In a servo's gear train, a small driving pinion turns this wheel, and the wheel turns a second pinion on which it is fixed. We need 20,000 a year.

1. Driving pinion: 13 teeth, module 0.3, 20°, profile shift +0.5, 9 mm from the wheel's axis. The ratio is 47 to 13.
2. The carrying pinion ends in 13 stub teeth, 2.3 mm long: module 0.4, shift +0.3, turned down to 5.4 mm, with roots at 4.44 mm. They must stand out 0.1 mm beyond the wheel.
3. Torque from wheel to stubs: 0.57 N·m, reversing, with no slip or play.
4. A shaft 6.8 mm in diameter turns 11 mm from the axis, beside the wheel.
5. The train is greased.

Forty-seven teeth at module 0.3, shifted by −0.5 to suit the pinion, give a wheel 14.4 mm across. It passes the neighbouring shaft with 11 − 3.4 − 7.2 = 0.4 mm to spare. The stubs set the thickness: 2.3 − 0.1 = 2.2 mm.

At 0.57 N·m the teeth carry 0.57 / 0.00705 = 81 N, reversing, on small teeth. That calls for 16MnCr5, turned off the bar, hobbed and case-hardened.

A plain round hole would have to carry the torque by friction. Instead the hole is broached to the shape of the stubs, whose flanks drive it. It grips their tips with 0.015 mm of interference, which centres the wheel, and clears their roots by 0.05 mm, so that only one diameter has to be exact. A countersink to 5.5 mm leads the stubs in. The teeth are hobbed from this hole, so that they run true with it.

CAD program (FreeCAD, mm):

```python
"""Third wheel."""

import math
import FreeCAD as App
import Part
from FreeCAD import Vector

STAGE_3 = (0.3, 13, 47, 0.5, 0.02)
STAGE_4 = (0.4, 13, 42, 0.3, 0.01)
THINNING = 0.01  # of the pinions' teeth, and so of the socket that fits their stubs
PRESS = 0.015
THIRD_FACE = 2.2
THIRD_SEAT_D = 5.4
SOCKET_CLEAR, SOCKET_MOUTH = 0.1, 0.1  # a wheel's socket clears the roots of those stubs, and is countersunk past their tips


def tip_d(module, teeth, shift):
    return module * (teeth + 2 + 2 * shift)


def root_d(module, teeth, shift):
    return module * (teeth - 2.5 + 2 * shift)


def pinion_of(stage):
    return stage[0], stage[1], stage[3]


def wheel_of(stage):
    return stage[0], stage[2], -stage[3]


def toothed(module, teeth, shift, tip=None, root=None, thinning=THINNING):
    """A 20 degree involute outline, with a tooth on +x."""
    alpha = math.radians(20)
    pitch_r = module * teeth / 2
    base_r = pitch_r * math.cos(alpha)
    tip_r = (tip or tip_d(module, teeth, shift)) / 2
    root_r = (root or root_d(module, teeth, shift)) / 2
    thickness = module * (math.pi / 2 + 2 * shift * math.tan(alpha)) - thinning

    def flank(r, side, tooth):
        roll = math.acos(min(base_r / r, 1))
        half = thickness / (2 * pitch_r) + math.tan(alpha) - alpha - math.tan(roll) + roll
        turn = 2 * math.pi * tooth / teeth + side * half
        return Vector(r * math.cos(turn), r * math.sin(turn), 0)

    foot_r = max(base_r, root_r)
    middle_r = (foot_r + tip_r) / 2
    edges = []
    for k in range(teeth):
        if foot_r > root_r:
            edges.append(Part.LineSegment(flank(root_r, -1, k), flank(foot_r, -1, k)).toShape())
        edges.append(Part.Arc(*(flank(r, -1, k) for r in (foot_r, middle_r, tip_r))).toShape())
        edges.append(Part.Arc(flank(tip_r, -1, k), flank(tip_r, 0, k), flank(tip_r, 1, k)).toShape())
        edges.append(Part.Arc(*(flank(r, 1, k) for r in (tip_r, middle_r, foot_r))).toShape())
        if foot_r > root_r:
            edges.append(Part.LineSegment(flank(foot_r, 1, k), flank(root_r, 1, k)).toShape())
        edges.append(Part.Arc(flank(root_r, 1, k), flank(root_r, 0, k + 0.5), flank(root_r, -1, k + 1)).toShape())
    return Part.Face(Part.Wire(edges))


def wheel_outline(stage):
    return toothed(*wheel_of(stage), thinning=stage[4])


def socket(stage, seat_d):
    """The broached hole of a wheel: it grips the tips of the pinion's stub teeth, and clears their roots."""
    return toothed(*pinion_of(stage), tip=seat_d - PRESS, root=root_d(*pinion_of(stage)) + SOCKET_CLEAR)


def socket_mouth(seat_d, z):
    """The countersink that leads the stubs in."""
    r = (seat_d + SOCKET_MOUTH) / 2
    return Part.makeCone(0, r, r, Vector(0, 0, z - r))


wheel = wheel_outline(STAGE_3).extrude(Vector(0, 0, THIRD_FACE))
wheel = wheel.cut(socket(STAGE_4, THIRD_SEAT_D).extrude(Vector(0, 0, THIRD_FACE)))
wheel = wheel.cut(socket_mouth(THIRD_SEAT_D, THIRD_FACE))

result = wheel
Part.show(result)
```
